Removable frame in the mouth of a square vacuum chamber. It stops the door's gasket from being sucked inward, and carries a gas ring that comes out with it. Distances are from the chamber's axis, and heights from the gasket's seat toward the door.

- It slides into a flange's opening, 229 mm square and 6 mm deep.
- Silicone gasket, stretched on by hand: 228 mm square inside, 8.6 mm high under vacuum, with air pressure behind it.
- A glass pane, 216 mm square, comes down to height 5.6.
- A 203 mm square plate must pass through the mouth.
- The gas ring's tube runs behind the frame, 107.7 to 114 mm from the axis. Loaded shelves must not strike its straight sides.
- Five stainless strips, 14 x 1.5 mm, end at height -6, 106.2 to 107.7 mm from the axis, and must be joined there.
- Oxygen plasma, up to 120 °C.
- 150 a year.

Air pushes each side of the gasket inward with about 0.101 x 8.6 x 228 = 198 N. A closed frame balances opposite sides against each other, so its mounting is spared.

I cut it from 10 mm 304 plate, which welds to the strips and stands bare in oxygen plasma. It is 228 mm square outside: 0.5 mm clear of the flange on each side, and a snug fit in the gasket.

Six millimetres fill the flange's depth, which puts the rear face where the strips end. The other 4 mm are the lip behind the gasket. A higher lip would near the glass, which now clears it by 1.6 mm.

The mouth is 207 mm square. The 203 mm plate passes, and each side of the frame stands about 4 mm further in than the gas tube, so a shelf meets the frame first. A mill rounds both edges of the lip to 3 mm, so the gasket slips over uncut.

The model, in CadQuery:

```python
"""Mouth frame. Its lip keeps the gasket from being sucked in. It carries the jet ring, and both slide into the finished chamber and out for cleaning."""

import cadquery as cq

FLANGE_T = 6
MOUTH, LIP_W, LIP_H = 207, 228, 4
MOUTH_R, LIP_R, LIP_ROUND = 4, 6, 3


def oblong(w, h, r):
    return cq.Sketch().rect(w, h).vertices().fillet(r).reset()


base = cq.Workplane("XY", origin=(0, 0, -FLANGE_T))
mouth = base.placeSketch(oblong(MOUTH, MOUTH, MOUTH_R)).extrude(FLANGE_T + LIP_H)

frame = (
    base.placeSketch(oblong(LIP_W, LIP_W, LIP_R))
    .extrude(FLANGE_T + LIP_H)
    .cut(mouth)
    .faces(">Z")
    .edges()
    .fillet(LIP_ROUND)
)

result = frame
```
